Task: hold the lift gearbox of a 1000 kg robot. Positions are (y from the nose, z from the floor), mm.

The support's inner face is at x 129, and the gearbox sits against it. Its axis is at (863.3, 106), with a 100 pilot, 4 long, and four M8 x 20 screws on a 140 circle at 45°. They come from the gearbox's side through its 13 thick flange. Two chains run on the other side, the outer one 55 beyond a face at x 137. They pull up to 3.4 kN. They drive two lift shafts with eccentrics, at (275, 165.5) and (980, 165.5). The rear shaft crosses above the support, and its sprocket's 57 hub comes down to z 137. Output torque peaks at 400 N m.

A chain tensioner with a 56 foot also bears on the x 137 face and swings about an M10 screw at (908, 177).

Available to weld to: the floor's top at z 26, a cross wall's back at y 794 and another's front at y 1052. We build 400 a year.

The two given faces are 8 apart, and one 8 mm S355 plate fills that space. It is laser-cut, tapped flat, then welded along the floor and to both cross walls. Held on three edges, it resists the chains' sideways lever far better than a bracket standing on the floor alone.

The gearbox pilot enters a 100.6 hole. The four M8 holes are tapped through the plate. The screws reach 7 mm in, which gives 0.9 of a diameter of thread, and end 1 mm below the far face, so they can't touch the tensioner's foot. At peak torque each takes 400 / (4 x 0.07) = 1.4 kN in shear.

At the front the plate is 148 high. A lobe rises to z 200 around the tensioner's screw, which has an 11 clearance hole, and backs its foot there. Behind the lobe the edge drops to z 128, which is 9 below the rear shaft's sprocket hub. The lobe's corners are rounded by 10.

The model, in FreeCAD:

```python
"""Motor wall. x = 0 is its inner face, at x 129 in the robot; y and z are the robot's own."""

import math
import FreeCAD as App
import Part
from FreeCAD import Vector

HEIGHT = 222
BELLY_Z, FLOOR_T = 22, 4
FLOOR_Z = BELLY_Z + FLOOR_T
MEMBER_Y = (485, 790)
MEMBER_T = 4
CASTER_WALL_Y = 1052
MOTOR_WALL_T = 8
CUT_PLAY = 0.6  # of a spigot in a laser-cut hole
CLEAR = {3: 3.4, 4: 4.5, 5: 5.5, 6: 6.6, 8: 9, 10: 11, 14: 15.5}  # ISO 273 clearance holes
PAD_T = 3
STRIP_T = 4
RAIL_T = 4
RAIL_TOP = HEIGHT - PAD_T - STRIP_T
WEAR_PLATE = (26, 90, 8)
THROW = 20
ROLLER_D = 115
SHAFT_Y = (275, 980)
SHAFT_Z = RAIL_TOP - RAIL_T - WEAR_PLATE[2] - ROLLER_D / 2 + THROW
PITCH = 15.875
CHAIN_SPAN = (37.25, 8.25)
GEARBOX_PCD = 140
GEARBOX_PILOT = 100
REAR_SHOE_PIVOT = (908, 177)


def rounded_corner(before, corner, after, radius):
    """Start, middle and end of the arc that rounds a corner."""
    a, b = (before - corner).normalize(), (after - corner).normalize()
    half = a.getAngle(b) / 2
    return corner + a * (radius / math.tan(half)), corner + (a + b).normalize() * (radius / math.sin(half) - radius), corner + b * (radius / math.tan(half))


def contour(*corners):
    """A closed outline through corners (y, z), or (y, z, radius) where they are round."""
    points = [Vector(0, c[0], c[1]) for c in corners]
    arcs = [rounded_corner(points[k - 1], p, points[(k + 1) % len(points)], c[2]) if len(c) > 2 else (p,) for k, (p, c) in enumerate(zip(points, corners))]
    edges = []
    for arc, following in zip(arcs, arcs[1:] + arcs[:1]):
        if len(arc) == 3:
            edges.append(Part.Arc(*arc).toShape())
        if (following[0] - arc[-1]).Length > 1e-6:
            edges.append(Part.LineSegment(arc[-1], following[0]).toShape())
    return Part.Face(Part.Wire(edges))


def pierce(shape, points, diameter):
    """Round holes through the wall. One at a thread's major diameter is tapped."""
    holes = [Part.makeCylinder(diameter / 2, MOTOR_WALL_T + 2, Vector(-1, y, z), Vector(1, 0, 0)) for y, z in points]
    return shape.cut(holes)


def polar(diameter, angles):
    return [(diameter / 2 * math.cos(math.radians(a)), diameter / 2 * math.sin(math.radians(a))) for a in angles]


def gearbox_place():
    """A quarter pitch over a whole number from both shafts, so that their eccentrics keep time."""
    front, rear, apart = CHAIN_SPAN[0] * PITCH, CHAIN_SPAN[1] * PITCH, SHAFT_Y[1] - SHAFT_Y[0]
    ahead = (apart**2 + rear**2 - front**2) / (2 * apart)
    return SHAFT_Y[1] - ahead, SHAFT_Z - math.sqrt(rear**2 - ahead**2)


GEARBOX_AT = gearbox_place()
GEARBOX_SCREWS = [(GEARBOX_AT[0] + y, GEARBOX_AT[1] + z) for y, z in polar(GEARBOX_PCD, range(45, 360, 90))]

front = MEMBER_Y[1] + MEMBER_T
profile = contour((front, FLOOR_Z), (CASTER_WALL_Y, FLOOR_Z), (CASTER_WALL_Y, 128), (955, 128, 10), (925, 200, 10), (875, 200, 10), (850, 174, 10), (front, 174))
wall = profile.extrude(Vector(MOTOR_WALL_T, 0, 0))
wall = pierce(wall, [GEARBOX_AT], GEARBOX_PILOT + CUT_PLAY)
wall = pierce(wall, GEARBOX_SCREWS, 8)
wall = pierce(wall, [REAR_SHOE_PIVOT], CLEAR[10])

result = wall
Part.show(result)
```
